On a drive wheel's shaft, a ring must carry the clamping force from a crown wheel's hub to a tapered roller bearing. Positions run along the shaft from the wheel's middle plane.

The hub, bored 40 and 52 outside, ends at 119. Two keyways, 12 wide and 3.3 deep, run out through its end face. A 0.5 mm shim, 35 × 45, lies on it. The shaft steps down from 40 to 35 at 118.5, just inside the hub. The bearing's inner ring, bore 35, starts at 127 with its small end toward the hub. There the bearing maker allows a shoulder of at most 41 mm diameter, and the roller cage needs 4 mm of free length beside it.

An M10 end bolt clamps the stack with about 27 kN. The ring turns with the shaft in gear oil. We need 200 a year, with faces parallel enough not to tilt the bearing.

The two ends ask for different diameters, so the ring is stepped. At the bearing it is 41 mm, the largest shoulder allowed. At the hub that would leave only half a millimetre of overlap on the 40 mm bore, so a collar of 45 mm spreads the force over the shim.

The collar is 3 mm long and the narrow part 4.5, which keeps the cage free. Together they fill the 7.5 mm between shim and bearing.

The bore is 35.1: it slides over the shaft seat, yet stays centred. With 0.2 mm edge breaks, and less the two keyways, the collar bears on the hub over about 250 mm², so 27 kN gives 108 MPa. The narrow end sees about 89. C45 carries that without hardening.

It is turned from tube, parted off and faced to length, since its parallel faces locate the bearing.

The model, in build123d:

```python
"""Wheel spacer. Its collar spans the shaft's step to the crown wheel's hub."""

from build123d import *

LEAD_IN = 0.5
SHIM_T = 0.5
TAPER = {30204: (20, 47, 15.25, 14, 12), 32007: (35, 62, 18, 18, 14), 32008: (40, 68, 19, 19, 14.5)}
INNER_CONE_X = 52
CROWN_L = 43
OUTER_ABUTMENT = 41
CAGE_ROOM = 4.5
SPACER_COLLAR = (45, 3)
CROWN_X = INNER_CONE_X + TAPER[32008][2]
HUB_X = (CROWN_X + CAGE_ROOM + SHIM_T, CROWN_X + CAGE_ROOM + SHIM_T + CROWN_L)
OUTER_CUP_X = HUB_X[1] + SHIM_T + SPACER_COLLAR[1] + CAGE_ROOM


def outline(plane, corners):
    """A sketch through corners (u, v) or (u, v, radius)."""
    if sum(a[0] * b[1] - b[0] * a[1] for a, b in zip(corners, corners[1:] + corners[:1])) < 0:
        corners = corners[::-1]
    with BuildSketch(plane) as sketch:
        Polygon(*[c[:2] for c in corners], align=None)
        for u, v, radius in (c for c in corners if len(c) > 2 and c[2]):
            fillet(sketch.vertices().sort_by_distance((u, v, 0))[0], radius)
    return sketch.sketch


def spun(steps, bores=(), edge=LEAD_IN):
    """The half section of a turned piece. steps and bores: (diameter, from z, to z), rising; outer corners are chamfered."""
    outer = [(d / 2, z) for d, *ends in steps for z in ends]
    inner = [(d / 2, z) for d, *ends in bores or [(0, steps[0][1], steps[-1][2])] for z in ends]
    ring, corners = [Vector(*p) for p in outer + inner[::-1]], []
    for before, at, after in zip(ring[-1:] + ring, ring, ring[1:] + ring[:1]):
        a, b = at - before, after - at
        sharp = edge and at.X > 0 and a.cross(b).Z > 0 and min(a.length, b.length) > 3 * edge
        corners += [at - a.normalized() * edge, at + b.normalized() * edge] if sharp else [at]
    return outline(Plane.XZ, [(p.X, p.Y) for p in corners])


def turned(steps, bores=(), edge=LEAD_IN, mode=Mode.ADD):
    revolve(spun(steps, bores, edge), Axis.Z, mode=mode)


start, shoulder = HUB_X[1] + SHIM_T, OUTER_CUP_X - CAGE_ROOM
with BuildPart() as spacer:
    turned([(SPACER_COLLAR[0], start, shoulder), (OUTER_ABUTMENT, shoulder, OUTER_CUP_X)], [(TAPER[32007][0] + 0.1, start, OUTER_CUP_X)], edge=0.2)

result = spacer.part
```
